Design the housing that carries the crank bearings in the frame of an exercise cycle. Positions are along the crank axis from the frame's centre plane, right positive.

- Two 6005 bearings (25 x 47 x 12 mm), at -31 to -19 and at 13 to 25 mm. Their inner rings are clamped together over a 32 mm spacer.
- The right bearing must be located against moving inward. The left one must never be squeezed between two fixed stops.
- The housing is welded through both flat sides of a steel tube 40 mm wide and 120 mm deep.
- Right of 23 mm, screw heads circle the housing. It must stay within 55.5 mm diameter there.
- Worst radial load: 6.2 kN on the right bearing, when a 150 kg rider stands on one pedal.
- Both seats must be in line after welding.
- 4,000 a year.

Welding will pull any finished bore out of line, so the bore has to be cut afterwards, right through in one pass. That rules out solid shoulders between the seats. Two grooves for 47 mm bore circlips do their work instead, 49.5 mm across and 1.85 mm wide.

The right groove sets its clip against the bearing's inner face at 13 mm. The left one leaves 0.2 mm between clip and bearing, so the inner spacer alone decides where that bearing stands.

I turn the shell from S235 tube, which welds well to the frame. The bore is 46.99 mm, a light press on the outer rings. The outside is 54.7 mm, inside the circle of the screw heads. This leaves a 3.85 mm wall, and 2.6 mm under the grooves. The load spreads to 6,200 / (47 x 12) = 11 MPa on the seat. The shell is 56 mm long, flush with the bearings' outer faces, and its edges have 0.5 mm chamfers to lead the rings in.

The model, in CadQuery:

```python
"""Bearing shell."""

import cadquery as cq

CRANK_BEARING = (25, 32, 47, 12)
SHELL_SEAT = CRANK_BEARING[2] - 0.01
SHELL_D, SHELL_LEFT, SHELL_RIGHT, BEARING_FLOAT = 54.7, -31, 25, 0.2
BEARING_GAP = (SHELL_LEFT + CRANK_BEARING[3], SHELL_RIGHT - CRANK_BEARING[3])
CLIP_T = 1.75
CLIP_GROOVE = 49.5
CLIP_SLOT = 1.85
CLIP_SEATS = (BEARING_GAP[0] + BEARING_FLOAT + CLIP_T - CLIP_SLOT, BEARING_GAP[1] - CLIP_T)


def rod(d, z0, z1):
    return cq.Workplane("XY", origin=(0, 0, z0)).circle(d / 2).extrude(z1 - z0)


def ring(d, hole, z0, z1):
    return rod(d, z0, z1).cut(rod(hole, z0, z1))


shell = ring(SHELL_D, SHELL_SEAT, SHELL_LEFT, SHELL_RIGHT).edges("%CIRCLE").chamfer(0.5)
for z in CLIP_SEATS:
    shell = shell.cut(rod(CLIP_GROOVE, z, z + CLIP_SLOT))

result = shell
```
